Students reach into this soccer robot while its capacitors may hold 190 V. The part shuts in the live side of the circuit board that fires them. Datum: robot centre, the board's top face; y points rearwards.
- The board spans x ±56 and y −38.7 to 61. Free height above it: 22.7 mm, but 19.3 under two screw ends at (±38, 6.5).
- Four M3 screws come up through the board at (±28, −27) and (±28, 49), reach 5.7 above it, and clamp the board stack against this part.
- Live solder joints of three plugs lie at x −12.5, 0 and 12.5, in holes 4.5 across at y 6.4 and 13.6. Everything live lies from there back to y 55, within x ±37, and no finger may reach it.
- Low-voltage parts ahead of y 1, within x ±24, need a roof but no front wall.
- The board is taken out for repair, so the screws are undone often.
- Twelve a year.

Nylon insulates, and powder printing makes chamber, tunnel and screw bosses in one piece, with no mould to pay off over twelve robots.

The hood covers x ±39 and y −32.5 to 57, and is 15.3 high with walls of 1.6. The rear is a chamber closed on all sides and above; the board is its floor. Its front wall stands from y 1 to 2.6, which leaves 1.5 mm to the edge of the nearest live hole.

Ahead of that wall a tunnel, 48.6 wide and open in front, roofs the low-voltage parts. It runs between two legs, which are hollow except round their screws.

Threads cut in nylon would soon wear, so each boss has a bore 4 across and 7 deep for a brass insert, pressed in hot. The bore is deeper than the 5.7 mm that the screws reach, so they clamp before they bottom.

CAD program (CadQuery, mm):

```python
"""Kicker hood. Its closed rear chamber covers the parts that carry the capacitors' voltage; their joints under the board are sealed with silicone."""

import cadquery as cq

STACK_X = 28
STACK_Y = (-27, 49)
HOOD_HALF, HOOD_LEG, HOOD_FRONT, HOOD_BACK, HOOD_H, HOOD_WALL, HOOD_TUNNEL = 39, 14.7, -32.5, 57, 15.3, 1.6, 1  # the tunnel's end wall stands ahead of the coil plugs' joints


def span(x0, x1, y0, y1, height, radius=0):
    block = (
        cq.Workplane("XY")
        .center((x0 + x1) / 2, (y0 + y1) / 2)
        .rect(abs(x1 - x0), abs(y1 - y0))
        .extrude(height)
    )
    return block.edges("|Z").fillet(radius) if radius else block


STACK = [(s * STACK_X, y) for y in STACK_Y for s in (1, -1)]

inside, leg, room = HOOD_HALF - HOOD_WALL, HOOD_HALF - HOOD_LEG, HOOD_H - HOOD_WALL

chamber = span(-inside, inside, HOOD_TUNNEL + HOOD_WALL, HOOD_BACK - HOOD_WALL, room, 1)
part = span(-HOOD_HALF, HOOD_HALF, HOOD_FRONT, HOOD_BACK, HOOD_H)
for s in (1, -1):
    chamber = chamber.cut(span(s * (STACK_X - 4), s * HOOD_HALF, STACK_Y[1] - 3.5, HOOD_BACK, room))  # screw bosses
    part = part.cut(span(s * (leg + HOOD_WALL), s * inside, STACK_Y[0] + 4, HOOD_TUNNEL, room, 1))  # hollow legs
part = part.cut(chamber).cut(span(-leg, leg, HOOD_FRONT, HOOD_TUNNEL, room))
part = part.cut(cq.Workplane("XY").pushPoints(STACK).circle(4 / 2).extrude(7))  # heat-set inserts

result = part
```
